Design the cover that closes the underside of a hobby servo, where the case measures 19.5 x 40.3 mm and ends in a tongue 0.6 mm long, set in 0.51 mm. Taking the joint's centre as datum, four 2 mm screws with 3.5 mm heads pass through at 15.2 x 36 mm, a 17 x 36 mm circuit board lies with its underside 1.6 mm below the joint and must be pressed upward on the motor, whose axis is 9.8 mm from the centre, and on two ribs of the case 14 mm from it toward the lead, solder tails reach 2.4 mm below, and the neck of a soft grommet, 5.4 x 3.4 mm round a lead 1.2 mm thick, crosses one end wall with its centre 0.2 mm above. Cover and screw heads together may reach 6 mm below the joint; it works in dust, and 500,000 are needed a year.

A shallow ABS tray does this, moulded with a 1.1 mm floor that lies 3.1 mm below the joint, clear of the solder tails. With the screw heads it reaches 5.0 mm.

The board has to be tight whatever the mouldings' tolerances. Four ribs therefore end in pips 0.7 mm wide, which stand 0.35 mm into the board and crush as the screws close the case. The two mouldings together, the motor and the board can each be 0.1 mm out, so pips that stood in by only 0.05 mm could leave a gap of 0.25 mm under the board. These still crush by 0.05 mm at the loosest, and by 0.65 mm at the tightest. That takes pips 0.8 mm high, and their sides slope at 15 degrees, because at 30 they would run to a point after 0.6 mm.

The rim is stepped to take the case's tongue, which helps to keep dust out. The notch in the end wall belongs to an opening only 2.9 mm high for the 3.4 mm neck. The 0.5 mm comes off the 2.2 mm of rubber above and below the lead, so the grommet is squeezed by 23% and grips it. The screw holes are 2.25 mm and run through posts in the four corners, so the clamping force goes straight into the case above and doesn't bend the floor.

The part in CadQuery (millimetres):

```python
"""Bottom cover. Heights count from the underside of the 0.8 mm screw heads, so the joint is at z = 5; the lead leaves at the -y end."""

from math import radians, tan
import cadquery as cq

CASE_W, CASE_L, CASE_R = 19.9, 40.7, 1.2  # at the upper seam
DRAFT, DEEP_DRAFT, SHORT_DRAFT = 1, 0.5, 3
SKIN = 1.1
Z_BASE, Z_LOW_SEAM, Z_SEAM, BASE_R = 0.8, 5.0, 25.4, 0.7
RIM = 0.45
TONGUE_H = 0.6
Z_COVER_SEAT = Z_LOW_SEAM - TONGUE_H
Z_DECK = 22.3  # the floor of the gear room
LOW_INSET = (Z_SEAM - Z_LOW_SEAM) * tan(radians(DEEP_DRAFT))
LEAD_IN, INSIDE_R = 0.3, 0.3
SCREW_X = 7.6
SCREW_Y = 18
SCREW_HOLE_D = 2.25
POST_R = 2.05
POST_BLEND_R = 0.6
SCREWS = [(i * SCREW_X, j * SCREW_Y) for j in (-1, 1) for i in (-1, 1)]
CENTRES_1 = 8.7
CENTRES_4 = 11.1
Y_OUTPUT = -10
Y_LONG_PIN = Y_OUTPUT + CENTRES_4
Y_MOTOR = Y_LONG_PIN + CENTRES_1
MID_WALL, DECK_T = 1.35, 1.3  # the wall at the deck; draft thins it toward the cover
Z_UNDER_DECK = Z_DECK - DECK_T
RIB_T, RIB_R = 1.0, 0.3
RIB_END_X = CASE_W / 2 - 0.9
BOARD_RIB_X, Y_BOARD_RIBS = 7.7, -14  # inner edge and place of the ribs that nip the board at the lead's end
CRUSH = 0.35  # by which each pip stands into the board: 0.3 for tolerances, and 0.05 that is always left to crush
PIP_D, PIP_H, PIP_SLOPE = 0.7, 0.8, 15
MOTOR_L = 16.3
Z_MOTOR = 20.7
BOARD_T = 1.0
Z_BOARD = Z_MOTOR - MOTOR_L - BOARD_T
Z_LEAD = 5.2
NECK_W = 5.4
NECK_H = 3.4
NECK_R = 0.6
NECK_SQUEEZE = 0.5  # the cover presses the neck's walls together by 23%, so that they grip the lead
Y_GROMMET = -CASE_L / 2 + 0.15  # the face that bears on the end wall


def up(z):
    """A workplane at height z that faces up."""
    return cq.Workplane("XY", origin=(0, 0, z))


def down(z):
    """A workplane at height z that faces down; its y is the piece's y."""
    return cq.Workplane(cq.Plane(origin=(0, 0, z), xDir=(-1, 0, 0), normal=(0, 0, -1)))


def slab(w, l, r, centres=((0, 0),)):
    return cq.Sketch().push(centres).rect(w, l).reset().vertices().fillet(r)


def case_outline(inset=0):
    return slab(CASE_W - 2 * inset, CASE_L - 2 * inset, CASE_R - inset)


def room_outline(w, l, post_r):
    """A rectangle with its corners given up to the four screw posts."""
    patch = 2 * (SCREW_X + post_r)
    return (
        cq.Sketch()
        .rect(w, l)
        .rarray(4 * SCREW_X, 2 * (SCREW_Y + SCREW_X), 2, 2)
        .rect(patch, patch, mode="s")
        .reset()
        .vertices("not (>X or <X or >Y or <Y)")
        .fillet(post_r)
        .reset()
        .vertices(">X or <X or >Y or <Y")
        .fillet(POST_BLEND_R)
    )


ROOM_INSET = MID_WALL - (Z_UNDER_DECK - Z_COVER_SEAT) * tan(radians(DEEP_DRAFT))  # of the inner wall, at the cover
ROOM_W, ROOM_L = CASE_W - 2 * ROOM_INSET, CASE_L - 2 * ROOM_INSET

z_floor = Z_BASE + SKIN
cover = (
    down(Z_LOW_SEAM)
    .placeSketch(case_outline(LOW_INSET))
    .extrude(Z_LOW_SEAM - Z_BASE, taper=DEEP_DRAFT)
    .faces("<Z")
    .edges()
    .fillet(BASE_R)
)

# Rebate, tray and the grommet's notch
rebate = down(Z_LOW_SEAM).placeSketch(case_outline(LOW_INSET + RIM)).extrude(TONGUE_H, taper=SHORT_DRAFT)
tray = (
    down(Z_COVER_SEAT)
    .placeSketch(room_outline(ROOM_W, ROOM_L, POST_R))
    .extrude(Z_COVER_SEAT - z_floor, taper=DRAFT)
    .faces("<Z")
    .edges()
    .fillet(INSIDE_R)
)
notch = (
    cq.Workplane("XZ", origin=(0, Y_GROMMET, Z_LEAD))
    .placeSketch(slab(NECK_W, NECK_H - NECK_SQUEEZE, NECK_R))
    .extrude(-MID_WALL)
)
cover = cover.cut(rebate).cut(tray).cut(notch)

# Ribs whose pips crush as the screws close the case: they press the board on the motor and on the middle case's ribs
reach, z_ribs = RIB_END_X - BOARD_RIB_X, Z_BOARD + CRUSH - PIP_H
places = [(side, y) for side in (-1, 1) for y in (Y_BOARD_RIBS, Y_MOTOR)]
ribs = (
    up(z_floor)
    .placeSketch(slab(reach, RIB_T, RIB_R, [(side * (RIB_END_X - reach / 2), y) for side, y in places]))
    .extrude(z_ribs - z_floor, taper=DRAFT)
)
pips = (
    up(z_ribs)
    .pushPoints([(side * (BOARD_RIB_X + RIB_T / 2), y) for side, y in places])
    .circle(PIP_D / 2)
    .extrude(PIP_H, taper=PIP_SLOPE)
)
cover = cover.union(ribs).union(pips)

# Screw holes
holes = (
    down(Z_COVER_SEAT)
    .pushPoints(SCREWS)
    .circle(SCREW_HOLE_D / 2)
    .extrude(Z_COVER_SEAT - Z_BASE, taper=DEEP_DRAFT)
)
lead_ins = (
    up(Z_BASE)
    .pushPoints(SCREWS)
    .circle((SCREW_HOLE_D - 0.1) / 2 + LEAD_IN)
    .extrude(2 * LEAD_IN, taper=45)
)
cover = cover.cut(holes).cut(lead_ins)

result = cover
```
